At each end of a vacuum bottle, an alumina tube must be sealed to a thin stainless cap. One piece is wanted that makes this joint, lines up both neighbours and screens the joint from high voltage. Datum: the tube's end face, positive outwards.

- Tube: 49 mm bore, 61 mm outside, edges chamfered 0.4 mm.
- Cap: its rim, 54.2 to 56 mm across, stands on the outer side of the piece. Free depth within the cap: 7 mm.
- A 34 mm bellows passes through the middle at one end; keep at least 1 mm clear all round.
- Inside the tube, stay within 14 mm of the datum, clear of a moving cup.
- Brazed at about 800 °C; the seal must survive cooling.
- 75 kV impulse: no sharp edge inside the tube may face the field.
- 60,000 a year, two per bottle. Any sheet comes in stock gauges.

Kovar shrinks nearly as little as alumina, so it takes the seal to the ceramic. At 0.61 mm it is also thin enough to yield a little towards the steel cap.

One drawn section does all three jobs:

- The flat flange, 61.5 mm across, lies between tube and cap.
- The 48.8 mm pilot stands in the 49 mm bore. A bead, 2.6 mm high outside, has a root radius that ends at 54.2 mm, where it steers the cap's rim to the centre.
- The skirt reaches 7 mm into the tube and narrows to 45 mm, which screens the brazed edge.

The skirt's hole is 37 mm, so the bellows has 1.5 mm all round. Its edge is rolled back through 225° at 1.4 mm radius, which hides the cut metal from the field.

The piece is drawn, restruck with the bead, pierced, trimmed and tumbled. It is nickel-plated so that the braze wets, and the edge is rolled.

The part in OpenSCAD (millimetres):

```openscad
// End shield. Its flange is the sealing ring between ceramic and cap, which bead and pilot line up; its skirt screens that joint.

$fn = 180;

BORE_D = 49;  // ground, since it centres the shields
CAP_D = 56;
CAP_T = 0.91;  // thin, so that the rims give as the seals cool
SEAL_D = 61.5;
SEAL_T = 0.61;
BEAD_H = 2;  // the bead centres the cap; the pilot stands in the ceramic's bore
PILOT_H = 1.8;
PILOT_GAP = 0.2;
SKIRT_D = 45;
SKIRT_H = 7;
SKIRT_HOLE = 37;
CURL = 225;  // each shield's rim is rolled through so many degrees, which hides its cut edge
CURL_R = 1.4;
ARC_STEP = 5;  // degrees per facet of the section's bends

function unit(v) = v / norm(v);
function left(heading) = [-sin(heading), cos(heading)];
function reversed(list) = [for (i = [len(list) - 1 : -1 : 0]) list[i]];

// The bend of radius r at corner p, between directions u and v, shifted to the left by t
function bend(p, u, v, r, t) =
    let (turn = atan2(cross(u, v), u * v),
         heading = atan2(u[1], u[0]),
         c = p + unit(v - u) * r / cos(turn / 2),
         n = ceil(abs(turn) / ARC_STEP))
    [for (i = [0 : n]) c + (t - sign(turn) * r) * left(heading + turn * i / n)];

// The line with its corners rounded, shifted to the left by t, without its first point
function rounded(line, radii, t) =
    let (last = len(line) - 1,
         d = unit(line[last] - line[last - 1]))
    concat(
        [for (i = [1 : last - 1])
            each bend(line[i], unit(line[i] - line[i - 1]), unit(line[i + 1] - line[i]), radii[i - 1], t)],
        [line[last] + t * [-d[1], d[0]]]
    );

// The rolled rim, shifted inwards by t; it ends where the line begins
function curl(centre, radius, start, t) =
    let (n = ceil(CURL / ARC_STEP))
    [for (i = [0 : n])
        let (a = start + CURL * i / n)
        centre + (radius - t) * [cos(a), sin(a)]];

PILOT_R = (BORE_D - PILOT_GAP) / 2;
BEAD_R = CAP_D / 2 - CAP_T - 2 * SEAL_T;

// One face as (r, z) corners with their radii; the metal lies to its left
line = [
    [SKIRT_HOLE / 2 + CURL_R, -SKIRT_H],
    [SKIRT_D / 2, -SKIRT_H],
    [PILOT_R, -PILOT_H],
    [PILOT_R, BEAD_H],
    [BEAD_R, BEAD_H],
    [BEAD_R, 0],
    [SEAL_D / 2, 0]
];
radii = [3 * SEAL_T, 3 * SEAL_T, 1.1 * SEAL_T, 1.1 * SEAL_T, 2 * SEAL_T];
centre = [SKIRT_HOLE / 2 + CURL_R, CURL_R - SKIRT_H];
start = 270 - CURL;

function face(t) = concat(curl(centre, CURL_R, start, t), rounded(line, radii, t));

module shell() {
    rotate_extrude()
        polygon(concat(face(0), reversed(face(SEAL_T))));
}

shell();
```
